Round openings of 130 mm in a slurry tank's 5 mm sheet need a firm rim that a 5 mm cover or nozzle plate can be screwed to, over a 3 mm rubber gasket. Covers and gaskets are cut to suit the ring, which is welded to the outside of the sheet; the nearest edge of the sheet lies 110 mm from an opening's centre. Up to half a metre of abrasive slurry stands above it, a fitter must be able to open it from outside with one spanner, and six openings a machine make 360 a year.

A 5 mm sheet holds too little thread and warps under a gasket, so the ring supplies both thread and flatness. It is 10 mm S235 plate, 200 mm outside and 130 mm inside, which leaves 10 mm to the sheet's edge for the weld.

Half a metre of slurry, about 0.06 bar, pushes a cover off with only some 130 N. Four M8 screws are plenty; they are there to press the gasket. On a 166 mm circle they leave about 14 mm of rubber inside each screw and 13 mm outside.

An M8 × 16 screw passes the 5 mm cover and the gasket, pressed to 2.4 mm, and ends 8.6 mm into the ring. It grips more than its own diameter and never touches the tank.

The ring is laser cut and tapped in a jig. Its threads are masked when the tank is painted.

The model, in OpenSCAD:

```openscad
// Hatch ring.

$fn = 96;

PLATE = 10;
HATCH_BORE = 130;
HATCH_D = 200;
HATCH_R = 83;
HATCH_BOLTS = 4;
d = HATCH_D;
bore = HATCH_BORE;
t = PLATE;
holes = [HATCH_R, HATCH_BOLTS, 8];

module ring() {
    linear_extrude(height = t)
        difference() {
            circle(d = d, $fn = 360);
            circle(d = bore, $fn = 360);
            for (i = [0 : holes[1] - 1])
                rotate(180 / holes[1] + i * 360 / holes[1])
                    translate([holes[0], 0])
                        circle(d = holes[2]);
        }
}

ring();
```
